Each lower wheel of a tracked robot turns on a fixed axle that is held at one end only. Datum: the side plate's outer face, outward positive.

- Side plate: 6 mm thick, hole Ø20 H8. Inside it sit a 3 mm washer and an M16 × 1.5 lock nut, tightened to 160 N m.
- Wheel: two bearings, bore 20, with inner rings from 25 to 37 and from 91 to 103, and a loose tube between them. The inner rings are 27 mm in outside diameter, and only they may be touched. The wheel's own face begins at 24.
- Outside the bearings: a 2 mm washer, bore 20, and another M16 × 1.5 nut, tightened to 60 N m.
- Load: 1,550 N upward at 64.
- It must be possible to hold the axle while the nuts are turned.
- Mud and water. 600 a year.

The load's moment at the plate is 1,550 × 0.064 = 99 N m, too much for a plain pin in 6 mm of steel. So a Ø44 flange is clamped flat on the plate. 160 N m on M16 gives about 50 kN, and the flange's edge would lift only near 330 N m.

That clamping force puts 340 MPa into the Ø13.7 thread relief, hence tempered 42CrMo4 and rounded relief corners. The spigot in the plate is 5 long, 1 short of the plate's thickness, so the washer bears on the plate.

Outward, a Ø32 collar has two flats, 27 across, for a spanner. A Ø26 shoulder at 25 touches only the bearing's inner ring. The Ø19.98 journal sees 60 N m there, or 77 MPa. It ends at 104, inside the outer washer, so the nut clamps the rings. It is all turned, apart from the milled flats, and zinc-plated.

The model, in CadQuery:

```python
"""Road wheel axle."""

from math import radians, tan
import cadquery as cq

FRAME_W = 360
PLATE_T = 6
PLATE_Y = FRAME_W / 2 + PLATE_T  # outer face of a side plate
TRACK_Y = 250
WHEEL_W = 80
BEARING_SUNK = 1
LEAD_IN = 0.5
JOURNAL_D, SPIGOT_D = 19.98, 19.95  # slide into the bearings and the plate
ROAD_FLANGE_D, AXLE_FLANGE_T = 44, 6  # spreads the wheel's moment into the plate
COLLAR_D, COLLAR_L = 32, 20
FLATS, FLATS_FROM = 27, 7  # for a spanner
SHOULDER_D = 26  # touches the inner ring only
AXLE_THREAD = 16
RELIEF_D, RELIEF_L, RELIEF_R = 13.7, 4, 1.5  # rounded thread relief
THREAD_CHAMFER = 1.5
CENTRE_D = 4  # 60 degree centre for the tailstock
CENTRE_DEPTH = CENTRE_D / 2 / tan(radians(30))
SHIM = (20, 28, 2)  # DIN 988 support washer
SHOULDER_Z = TRACK_Y - WHEEL_W / 2 + BEARING_SUNK - PLATE_Y
SHIM_Z = SHOULDER_Z + WHEEL_W - 2 * BEARING_SUNK
JOURNAL_END = SHIM_Z + SHIM[2] / 2
AXLE_END = JOURNAL_END + 22
ROAD_SPIGOT, ROAD_TAIL = PLATE_T - 1, 32


def half_section(points):
    """The half section of a round piece from corners (radius, z) or (radius, z, fillet)."""
    corners = [p[:2] for p in points]
    section = cq.Sketch().polygon([*corners, corners[0]])
    for r, z, size in (p for p in points if len(p) == 3):
        section = section.reset().vertices(cq.selectors.NearestToPointSelector((r, z, 0))).fillet(size)
    return section.reset()


def axle_end(step_d, step, tip):
    """Corners of an axle's threaded end, from the step before the relief to the tip (both as distances from z = 0)."""
    thread, relief, start = AXLE_THREAD / 2, RELIEF_D / 2, step + RELIEF_L
    return [(step_d / 2, step - LEAD_IN), (step_d / 2 - LEAD_IN, step), (relief, step, RELIEF_R), (relief, start - thread + relief, RELIEF_R), (thread, start), (thread, tip - THREAD_CHAMFER), (thread - THREAD_CHAMFER, tip)]


def axle_outer(flange_d):
    """Corners of the wheel's side of an axle, from the flange to the tip."""
    flange = [(flange_d / 2, AXLE_FLANGE_T - LEAD_IN), (flange_d / 2 - LEAD_IN, AXLE_FLANGE_T), (COLLAR_D / 2, AXLE_FLANGE_T)]
    return [*flange, (COLLAR_D / 2, COLLAR_L - LEAD_IN), (COLLAR_D / 2 - LEAD_IN, COLLAR_L), (SHOULDER_D / 2, COLLAR_L), (SHOULDER_D / 2, SHOULDER_Z), (JOURNAL_D / 2, SHOULDER_Z), *axle_end(JOURNAL_D, JOURNAL_END, AXLE_END)]


def axle_inner(flange_d, spigot, tail):
    """Corners of the plate's side of an axle, from the flange to the tip, as distances from z = 0."""
    return [(flange_d / 2, -LEAD_IN), (flange_d / 2 - LEAD_IN, 0), (SPIGOT_D / 2, 0), *axle_end(SPIGOT_D, spigot, tail)]


flange_d = ROAD_FLANGE_D
spigot = ROAD_SPIGOT
tail = ROAD_TAIL

inner = [(r, -z, *blend) for r, z, *blend in reversed(axle_inner(flange_d, spigot, tail))]
section = half_section([(0, -tail), *inner, *axle_outer(flange_d), (CENTRE_D / 2, AXLE_END), (0, AXLE_END - CENTRE_DEPTH)])
piece = cq.Workplane("XZ").placeSketch(section).revolve(360, (0, 0, 0), (0, 1, 0))

flats = (
    cq.Workplane("XY")
    .workplane(offset=FLATS_FROM)
    .pushPoints([(-(FLATS + COLLAR_D) / 2, 0), ((FLATS + COLLAR_D) / 2, 0)])
    .rect(COLLAR_D, 2 * COLLAR_D)
    .extrude(COLLAR_L - FLATS_FROM)
)

result = piece.cut(flats)
```
